- What it does: closes the rear of a 12 mm air cylinder in a small gripper and cushions the piston's return.
- Datum: the gripper body's rear face, z inward.
- Body: a recess 13.8 mm in diameter to z 2.5, then a 13 mm bore to z 9.6, with a 30° lead-in for the seal, 13.6 mm wide at its mouth. A 1.5 mm air way enters the bore at z 8.5 and must stay open.
- Behind: the gripper's stem is screwed on and fills the recess to z 1.
- Piston: its flat rear face comes back to z 8.25. A urethane washer, 5 x 8 x 1.5, its bore 0.2 mm undersize for a press fit, must meet it there.
- Seal: O-ring 10.5 x 1.5.
- Pressure: 6 bar, in pulses; greased air side.
- Two to a tool, 800 a year.

Air pushes the cap back with 0.6 × 133 mm² = 80 N. The stem already stands behind it, so the cap needs no screw or clip: a 13.7 mm flange, 1.35 mm thick, sits between the recess's step and the stem with 0.15 mm of play.

In front of the flange a 12.95 mm plug carries the O-ring in a groove with a 10.6 mm root. That leaves 1.2 mm for a 1.5 mm cord, a squeeze of 20%, which suits a seal that does not move.

The plug ends at z 6.75, so that the 1.5 mm washer reaches exactly z 8.25. A 5 mm peg holds the washer. It stops 0.5 mm below the washer's face, so the piston lands on urethane and not on metal. The air way stays open in front of the plug.

Every surface is round about one axis. The cap is turned from 6061-T6 bar and parted off in one set-up.

CAD program (OpenSCAD, mm):

```openscad
// Bore cap. Shuts the bore and carries the rear bumper on a peg; the stem's spigot keeps it in

$fn = 96;

ROD = 5;
STROKE = 4.5;
RECESS_D = 13.8;
RECESS_L = 2.5;
CAP_BORE = 13;
CAP_SEAL_ROOT = 10.6;
SEAL_W = 2;
BUMPER_T = 1.5;
HEAD_Z = 10.5;
CAP_SEAL_Z = 4.5;
CAP_FLANGE = 1.5;
CAP_L = HEAD_Z - STROKE / 2 - BUMPER_T;

// Revolves a half section of [diameter, height] about the z axis.
module spin(points) {
    rotate_extrude()
        polygon([for (p = points) [p[0] / 2, p[1]]]);
}

// Half-section points of a seal groove, in rising order.
function groove(d, root, z, width) = [
    [d, z - width / 2],
    [root, z - width / 2],
    [root, z + width / 2],
    [d, z + width / 2]
];

function cap_section() =
    let (
        d = CAP_BORE - 0.05,
        back = RECESS_L - CAP_FLANGE,
        front = RECESS_L - 0.15,
        peg = CAP_L + BUMPER_T - 0.5
    )
    concat(
        [[0, back], [RECESS_D - 0.1, back], [RECESS_D - 0.1, front], [d, front]],
        groove(d, CAP_SEAL_ROOT, CAP_SEAL_Z, SEAL_W),
        [[d, CAP_L - 0.3], [d - 0.6, CAP_L], [ROD, CAP_L],
         [ROD, peg - 0.3], [ROD - 0.6, peg], [0, peg]]
    );

spin(cap_section());
```
